Please design the coil that sits on each tooth of a 36-tooth stator. Twelve are in series in each phase, and the motor's speed constant calls for 13 turns.

Taking the motor's axis and the middle of the core's height as datum, the coated tooth is 2.6 mm wide and 8.4 mm high. Winding room runs from radius 32.5 to 39.2. Beyond it the tooth's tip widens, leaving 1.4 mm to the next tip. The next tooth is 10° away and carries the same coil. A spinning bell passes 6.95 mm above the datum at radius 39. Both wire ends must leave downward, where the coils are linked.

The coil carries 5.7 A r.m.s. lasting and about 17 A for a few seconds, and may reach 180 °C. Resistance should be low. The yearly need is 54,000.

Thirteen turns won't lie side by side in 6.7 mm of tooth, so the coil has two layers: seven turns outward, then six back over them. That also brings both ends to the yoke side, pointing down.

The wire is copper, 0.7 mm over a class H enamel, at a pitch of 0.8 mm. It fills radius 32.8 to 39.1. The coil is 5.4 mm wide, and where the outer layer ends nearest the yoke it still leaves 0.6 mm to the next coil. Its top is 6.0 mm above the middle of the core, about 1 mm under the bell.

The wire is wound straight onto the tooth, because a finished coil wouldn't pass the tooth's tip. Twelve coils come from one length, which avoids solder joints between them. Corners bend at 0.75 mm radius in the first layer and 1.47 mm in the second. One coil takes about 0.35 m of wire. Varnish then fixes the turns.

The part in CadQuery (millimetres):

```python
"""Stator coil. Enamelled wire wound on a tooth that lies along +x; both ends point down, to -z.
The origin lies 33.15 from the motor's axis, at the middle of the core's height."""

import math
import cadquery as cq

TOOTH_W = 2.2
EPOXY_T = 0.2
WIRE_D, WIRE_PITCH = 0.7, 0.8  # over the class H enamel
INNER_TURNS, OUTER_TURNS = 7, 6
COIL_BEND_R = 0.75
COIL_HALF_W, COIL_HALF_H = TOOTH_W / 2 + EPOXY_T + WIRE_D / 2, 4.9
LAYER_STEP = WIRE_D + 0.02


def coil_corners():
    """The wire's corners (x, y, z, bend radius): out along the tooth in the first layer, back in the second."""
    w1, h1, r1 = COIL_HALF_W, COIL_HALF_H, COIL_BEND_R
    w2, h2, r2 = w1 + LAYER_STEP, h1 + LAYER_STEP, r1 + LAYER_STEP
    corners = [(0, -w1, -h1, 0)]
    for turn in range(INNER_TURNS):
        x, next_x = turn * WIRE_PITCH, (turn + 1) * WIRE_PITCH
        climbs = turn == INNER_TURNS - 1
        corners += [(x, -w1, h1, r1), (next_x, w1, h1, r1), (next_x, w1, -h1, r1), (next_x, -w2 if climbs else -w1, -h1, r1)]
    for turn in range(INNER_TURNS, INNER_TURNS - OUTER_TURNS, -1):
        x, next_x = turn * WIRE_PITCH, (turn - 1) * WIRE_PITCH
        corners += [(x, -w2, h2, r2), (next_x, w2, h2, r2), (next_x, w2, -h2, r2), (next_x, -w2, -h2, r2)]
    return corners[:-2] + [(next_x, w2, -h1, 0)]


corners = coil_corners()
points = [cq.Vector(*corner[:3]) for corner in corners]

edges = []
at = points[0]
for before, corner, after, (*_, radius) in zip(points, points[1:], points[2:], corners[1:]):
    coming, going = (corner - before).normalized(), (after - corner).normalized()
    setback = radius * math.tan(coming.getAngle(going) / 2)
    bend_start, bend_end = corner - coming * setback, corner + going * setback
    edges.append(cq.Edge.makeLine(at, bend_start))
    edges.append(cq.Edge.makeTangentArc(bend_start, coming, bend_end))
    at = bend_end
edges.append(cq.Edge.makeLine(at, points[-1]))
wire = cq.Wire.assembleEdges(edges)

result = (
    cq.Workplane("XY", origin=points[0].toTuple())
    .circle(WIRE_D / 2)
    .sweep(wire, transition="transformed")
)
```
